A quadcopter's motor controller sheds 18 W in hover, and this part passes it to the air. Origin at the aircraft's centre on the plate it lies on, mm.

- Board: 62 x 96, underside at height 4. Transistors hang to height 3 in four rows at x ±22.7, from |y| 6.5 to 44.5. Soft pads, 1 thick when squeezed, go beneath them.
- Capacitors hang lower, within 35 x 13 areas at y ±41. Two 6.5 leads leave rearward (+y) at x ±5.75.
- Nut flanges, 6.3 across and 1.5 high, at (±19.0, ±25.2), (±27.0, ±16.3) and (±15.25, ±15.25). Bolt ends reach height 2 in the first eight; the board's grommets, 6.4 across, stand on the last four. Four more nuts, at (±34.9, ±31.5), limit the part's width.
- M3 spacers, 6 across, stand on it at (±17.5, 54.5) and (±13, −54.5). The deck they carry is at height 20.
- Air up to 40 °C moves past the open ends.
- 2,000 a year.

The transistors end at height 3 and the pads take 1 mm, so the base is 2 mm thick. Heat has to travel from under the board to open air at both ends. An extrusion suits that: a 62 mm wide base with three fins along each edge, sawn to 144 mm, in 6063 aluminium.

The fins are 1.2 mm thick and 15 mm high, which leaves 3 mm under the deck. They are milled away beneath the board and remain for 22.5 mm at each corner, in the moving air. They offer 4 x 3 x 2 x 15 x 22.5 = 8,100 mm², about half the cooling surface. I estimate 0.4 W/K in all, so 45 K over the air, still to be tested.

Windows of 35 x 13 mm clear the capacitors, and the rear one opens to the edge for the leads. Twelve 6.6 mm holes clear the nuts. Some lie partly under the pads and cost contact there. The spacers clamp the base down through 3.2 mm holes.

CAD program (build123d, mm):

```python
"""Heat sink."""

import math
from build123d import *

MOTOR_X, MOTOR_Y = 240, 217
ARM_ANGLE = math.degrees(math.atan2(MOTOR_Y, MOTOR_X))
M3_CLEAR = 3.2
BAY = 20
ARM_BOLTS = [(31, 6), (31, -6), (47, 0)]
STACK_SQUARE = 30.5
SHORT_POSTS = [(17.5, 54.5), (13, -54.5)]
ESC_W = 62
ESC_L = 96
CAN_Y = 41
SINK_L, SINK_T, SINK_BAR = 144, 2, 59
SINK_FIN_X, SINK_FIN_T, SINK_FIN_H, SINK_FIN_Y = (22.5, 26, 29.5), 1.2, 15, ESC_L / 2 + 1.5
SINK_EAR_X, SINK_NUT_HOLE = 20.5, 6.6
CAN_WINDOW, LEAD_GAP = (35, 13, 2), 27  # for the capacitors and the battery's leads
UP = (Align.CENTER, Align.CENTER, Align.MIN)


def rounded(corners):
    """A polygon of (x, y, corner radius)."""
    points, ends = [Vector(x, y) for x, y, _ in corners], []
    with BuildSketch() as shape:
        with BuildLine():
            for k, (point, (_, _, radius)) in enumerate(zip(points, corners)):
                come, go = (point - points[k - 1]).normalized(), (points[(k + 1) % len(points)] - point).normalized()
                reach = radius * math.tan(math.radians(come.get_angle(go)) / 2)
                ends.append((point - come * reach, point + go * reach))
                if radius:
                    TangentArc(*ends[k], tangent=come)
            for k in range(len(ends)):
                Line(ends[k - 1][1], ends[k][0])
        make_face()
    return shape.sketch


def left_and_right(points):
    return points + [(-x, *rest) for x, *rest in reversed(points)]


def front_and_rear(points):
    return points + [(x, -y, *rest) for x, y, *rest in reversed(points)]


def turned(x, y, angle):
    a = math.radians(angle)
    return x * math.cos(a) - y * math.sin(a), x * math.sin(a) + y * math.cos(a)


def on_arm(along, across):
    """A place on the rear left arm, in the frame's x and y."""
    return turned(along, across, ARM_ANGLE)


def square(side):
    return left_and_right(front_and_rear([(side / 2, side / 2)]))


ARM_BOLT_PLACES = left_and_right(front_and_rear([on_arm(*bolt) for bolt in ARM_BOLTS]))
SINK_NUT_PLACES = [(x, y) for x, y in ARM_BOLT_PLACES + square(STACK_SQUARE) if abs(x) < ESC_W / 2]


def front_can_window():
    with BuildSketch() as window:
        with Locations((0, -CAN_Y)):
            RectangleRounded(*CAN_WINDOW)
    return window.sketch


def rear_can_window(edge_y):
    """The left half of the rear capacitors' window, which opens to the rear edge for the battery's leads."""
    width, length, corner = CAN_WINDOW
    near, far = CAN_Y - length / 2, CAN_Y + length / 2
    return [(LEAD_GAP / 2, edge_y, corner), (LEAD_GAP / 2, far, 1.5), (width / 2, far, corner), (width / 2, near, corner)]


def sink_section():
    """The extruded section, as (x, z, corner radius): a base with three fins along each edge."""
    half, top = SINK_FIN_T / 2, SINK_T + SINK_FIN_H
    fins = [corner for x in reversed(SINK_FIN_X) for corner in ((x + half, SINK_T, 0.4), (x + half, top, 0.5), (x - half, top, 0.5), (x - half, SINK_T, 0.4))]
    return left_and_right([(ESC_W / 2, 0, 0.4), (ESC_W / 2, SINK_T, 0.4), *fins])


def sink_plan(edge_x, end_y):
    """The base from above, cut back between the fins at both ends."""
    side = front_and_rear([(SINK_EAR_X, -SINK_BAR, 3), (SINK_EAR_X, -end_y, 0), (edge_x, -end_y, 0)])
    return rounded(left_and_right(side + rear_can_window(SINK_BAR)))


with BuildPart() as sink:
    with BuildSketch(Plane.XZ):
        add(rounded(sink_section()))
    extrude(amount=SINK_L / 2, both=True)
    with Locations((0, 0, SINK_T)):
        Box(ESC_W, 2 * SINK_FIN_Y, SINK_FIN_H, align=UP, mode=Mode.SUBTRACT)
    extrude(sink_plan(ESC_W, SINK_L), BAY, both=True, mode=Mode.INTERSECT)
    extrude(front_can_window(), SINK_T, mode=Mode.SUBTRACT)
    with Locations(*SINK_NUT_PLACES):
        Hole(SINK_NUT_HOLE / 2)
    with Locations(*left_and_right(SHORT_POSTS)):
        Hole(M3_CLEAR / 2)

result = sink.part
```
